The tail of a low transporter needs a roof over its controls (mm; x forward, y left, z up from the floor). It rests on a cross plate at z = 177 with M5 threads at x = −213, y = 0, ±62 and ±170; it meets side panels at y = ±335 with M4 threads at x −235, z 119, and a rear panel stack at x = −435 with M4 screws at y ±145, z 126. The rear wheels, 150 mm across, turn about x = −165, z = 75, with their inner faces at y = ±338. Corner covers start at y = ±176 behind x = −257; they fall 10° to the rear, and 8.5° outward from y = ±178. Cable terminals at x −340 to −405, y ±152 must be reachable under a hatch, and a 2.4 GHz radio sits below x −313 to −261, y 105 to 175. It carries no load beyond a leaning hand; 60 a year.

A large, lightly loaded roof with several slopes is a job for sheet: 2 mm 5052, laser-cut, bent and powder-coated.

The flat front strip at z = 179 lies on the cross plate. From it two wings fall 8.5° to the sides and end in flaps on the side panels. An apron falls 10° to the rear and ends in a lip behind the rear panel. The slopes match the covers, and the apron is 348 mm wide, which keeps 2 mm from them.

Square lower front corners on the flaps would reach behind the rear wheels with only 1 mm between. The paint on flap and side panel takes about 0.3 mm of that, so a wheel that runs out of true could rub. These corners are therefore cut back to a radius of 77 mm about the wheels' axis, 2 mm more than the wheels' own, which leaves 3 mm of sheet beside the screw hole; the side panel closes the place behind.

An opening of 78 x 304 mm lies over the terminals. Clinch nuts beside it and in the lip take the hatch's and rear panel's screws, since 2 mm of sheet is too thin for a thread.

Metal would shut in the radio, so five openings are cut over and beside it, with strips of sheet left between them. A plastic window, glued on from below, closes them. Screw holes are one size wide for bending tolerance.

The model, in build123d:

```python
"""Deck."""

from math import cos, radians, sin, tan
from build123d import *

WHEEL_D = 150
AXLE_Z = 75
REAR_X = -165
SIDE_OUT = 239
ROCKER_OUT = 335
HOUSING_BACK = -212
SHEET = 2
ROOF_Z = 179
ROOF_HALF = 178
WING_SLOPE = 8.5
TAIL_SLOPE = 10
DECK_FRONT = -203
DECK_BEND = -257
TAIL_X = -437
X, Y, Z = Vector(1, 0, 0), Vector(0, 1, 0), Vector(0, 0, 1)
SIDES = {1: "left", -1: "right"}
CUT, TRIM = Mode.SUBTRACT, Mode.INTERSECT


def outline(*corners):
    """A polygon; a corner with a third number is rounded by that radius."""
    with BuildSketch() as sketch:
        Polygon(*[corner[:2] for corner in corners], align=None)
        for u, v, *radius in corners:
            if radius and radius[0]:
                fillet(sketch.vertices().sort_by_distance((u, v, 0))[0], radius[0])
    return sketch.sketch


def oblong(u0, u1, v0, v1, radius=0):
    return outline((u0, v0, radius), (u1, v0, radius), (u1, v1, radius), (u0, v1, radius))


def mirrored(*half):
    """A polygon that is symmetric about v = 0, from its corners at positive v."""
    return outline(*half, *[(u, -v, *radius) for u, v, *radius in reversed(half)])


def folded(thickness, *line):
    """The section of a bent sheet that lies left of the line; the inner radius is one thickness."""
    points = [Vector(p) for p in line]
    ways = [(b - a).normalized() for a, b in zip(points, points[1:])]
    near, far = [], []
    for point, a, b in zip(points, [ways[0], *ways], [*ways, ways[-1]]):
        turn = a.cross(b).Z
        across = point + Z.cross(a + b) * (thickness / (1 + a.dot(b)))
        bent = abs(turn) > 1e-6
        near.append((point.X, point.Y, bent * thickness * (1 + (turn > 0))))
        far.append((across.X, across.Y, bent * thickness * (1 + (turn < 0))))
    return outline(*near, *reversed(far))


def slab(across, start, end, sketch, mode=Mode.ADD):
    """Extrudes a sketch across "x" (drawn in y, z), "y" (in x, z), "z" (in x, y) or a plane."""
    plane = {"x": Plane.YZ, "y": Plane.XZ, "z": Plane.XY}[across] if isinstance(across, str) else across
    way = Y if plane is not across and across == "y" else plane.z_dir
    extrude(Pos(way * start) * plane.location * sketch, end - start, dir=way, mode=mode)


def spun(*profile):
    """A solid of revolution about z, from (diameter, z) corners."""
    return Solid.revolve((Plane.XZ * outline(*[(d / 2, *rest) for d, *rest in profile])).face(), 360, Axis.Z)


def rod(d, z0, z1, bore=0, lead=0):
    """A cylinder or tube along z, with lead-in chamfers outside."""
    wall = [(d - 2 * lead, z0), (d, z0 + lead), (d, z1 - lead), (d - 2 * lead, z1)] if lead else [(d, z0), (d, z1)]
    return spun((bore, z0), *wall, (bore, z1))


def facing(point, way, across=None):
    return Plane(point, x_dir=across, z_dir=way).location


def sink(places, cutter):
    add([place * cutter for place in places], mode=CUT)


def drill_point(d, depth):
    return [(d, -depth), (0, -depth - d / 2 / tan(radians(70)))]


def tapped_hole(d, pitch, depth):
    core = round(d - pitch, 1)
    return spun((0, 0), (d, 0), (d, -depth), (core, -depth), *drill_point(core, depth + 2 * pitch))


PITCH = {3: 0.5, 4: 0.7, 5: 0.8, 6: 1, 8: 1.25, 10: 1.5}
CLEARANCE = {2.9: 3.4, 3: 3.4, 4: 4.5, 5: 5.5, 6: 6.6, 8: 9, 10: 11}
COUNTERBORE = {3: 6.5, 4: 8, 5: 10, 6: 11, 8: 15, 10: 18}
CLINCH = {3: (4.2, 6.3, 1.5), 4: (5.4, 7.9, 2)}  # shank, body, height
SUNK = "Countersunk screw"
BUTTON = "Button screw"
TAPPING = "Tapping screw"


class Screws:
    """A row of like screws. Each place is a head's seat, with z pointing out of the work."""

    def __init__(self, kind, d, length, way, points):
        self.kind, self.d, self.length, self.way = kind, d, length, Vector(way)
        self.places = [facing(point, way) for point in points]
        self.name = f"{kind} {'' if kind == TAPPING else 'M'}{d}x{length}"

    def clear(self, head=0, wide=False):
        """Cuts the clearance holes, with their countersinks, or with counterbores of the depth `head`.

        Wide holes take up the tolerance of bent sheet, and let it slide when the frame flexes.
        """
        hole, depth = CLEARANCE[self.d + wide], self.length
        if self.kind == SUNK:
            mouth = [(0, 0), (2.24 * self.d, 0), (hole, (hole - 2.24 * self.d) / 2)]
        elif head:
            mouth = [(0, head), (COUNTERBORE[self.d], head), (COUNTERBORE[self.d], 0), (hole, 0)]
        else:
            mouth = [(0, 0), (hole, 0)]
        sink(self.places, spun(*mouth, (hole, -depth), (0, -depth)))

    def tap(self, through=0):
        """Cuts the tapped holes: blind, or through to that distance from the seat."""
        pitch = PITCH[self.d]
        sink(self.places, rod(self.d, -through, 0) if through else tapped_hole(self.d, pitch, self.length + 1.6 * pitch))

    def clinch(self):
        """Cuts the holes for self-clinching nuts."""
        sink(self.places, rod(CLINCH[self.d][0], -self.length, 0))

    def threads(self, grip):
        """The tapped holes of a bought unit that lies `grip` under the heads."""
        ends = [[tuple(place.position - self.way * far) for far in (grip, self.length + 1.6 * PITCH[self.d])] for place in self.places]
        return [{"male": False, "d": self.d, "pitch": PITCH[self.d], "from": a, "to": b} for a, b in ends]


def sideways(kind, d, length, y, spots, outward=1):
    """A row on each side, at the distance y from the middle."""
    return {s: Screws(kind, d, length, Y * (s * outward), [(x, s * y, z) for x, z in spots]) for s in SIDES}


def on_plane(kind, d, length, plane, spots, height=0):
    return Screws(kind, d, length, plane.z_dir, [plane.from_local_coords((u, v, height)) for u, v in spots])


def sloped(point, toward, angle):
    """A roof plane through the point that falls by the angle toward that side."""
    normal = Z * cos(radians(angle)) + toward * sin(radians(angle))
    return Plane(point, x_dir=X - normal * normal.X, z_dir=normal)


APRON = sloped((DECK_BEND, 0, ROOF_Z), -X, TAIL_SLOPE)
DECK_SCREWS = on_plane(BUTTON, 5, 10, Plane.XY, [(-213, y) for y in (-170, -62, 0, 62, 170)], ROOF_Z)
FLAP_SCREWS = sideways(BUTTON, 4, 10, ROCKER_OUT + SHEET, [(-235, 119)])
LOW_TAIL_SCREWS, TOP_TAIL_SCREWS = TAIL_SCREWS = [Screws(BUTTON, 4, 10, -X, [(TAIL_X - SHEET, s * 145, z) for s in SIDES]) for z in (56, 126)]
HATCH_SCREWS = on_plane(BUTTON, 3, 8, APRON, [(u, s * 165) for u in (-78, -150) for s in SIDES], SHEET)


def wing_z(y):
    return ROOF_Z - (y - ROOF_HALF) * tan(radians(WING_SLOPE))


def apron_z(x):
    return ROOF_Z + (x - DECK_BEND) * tan(radians(TAIL_SLOPE))


ANTENNA_FIELDS = [[(-61, 104), (-61, 165), (-10, 165), (-10, 150)], [(-61, 68), (-61, 90), (-10, 136), (-10, 22)],
                  [(-61, -60), (-61, 54), (-10, 8), (-10, -17)], [(-47, -112), (-47, -88), (-61, -84), (-61, -73), (-10, -30), (-10, -145)],
                  [(-45, -165), (-45, -124), (-10, -156), (-10, -165)]]


def antenna_field(corners):
    return outline(*[(*corner, 2) for corner in corners])


flap, lip, half = ROCKER_OUT + SHEET, TAIL_X + SHEET, ROOF_HALF - 4
with BuildPart() as deck:
    slab("x", DECK_BEND + 1, DECK_FRONT, folded(SHEET, (flap, 105), (flap, wing_z(flap)), (ROOF_HALF, ROOF_Z), (-ROOF_HALF, ROOF_Z), (-flap, wing_z(flap)), (-flap, 105)))
    slab("y", -half, half, folded(SHEET, (DECK_FRONT, ROOF_Z), (DECK_BEND, ROOF_Z), (lip, apron_z(lip)), (lip, 116)))
    slab("z", 0, 200, mirrored((DECK_FRONT, SIDE_OUT), (HOUSING_BACK - 0.5, flap - 6), (HOUSING_BACK - 0.5, flap + 1), (DECK_BEND - 1, flap + 1),
                               (DECK_BEND - 1, half + 1), (lip - 1, half + 1)), TRIM)
    for s in SIDES:
        slab(APRON, -60, 1, outline((-164, s * half), (-174, s * 156), (-200, s * 156), (-200, s * half)), CUT)
        sink([facing((REAR_X, s * ROCKER_OUT, AXLE_Z), Y * s)], rod(WHEEL_D + 4, -1, SHEET + 1))  # keeps the flap clear of the rear wheel
    for corners in ANTENNA_FIELDS:
        slab(APRON, -SHEET, 0, antenna_field(corners), CUT)
    slab(APRON, -SHEET, 0, oblong(-160, -82, -152, 152, 10), CUT)  # service opening
    for row in (DECK_SCREWS, *FLAP_SCREWS.values()):
        row.clear(wide=True)
    HATCH_SCREWS.clinch()
    TOP_TAIL_SCREWS.clinch()

result = deck.part
```
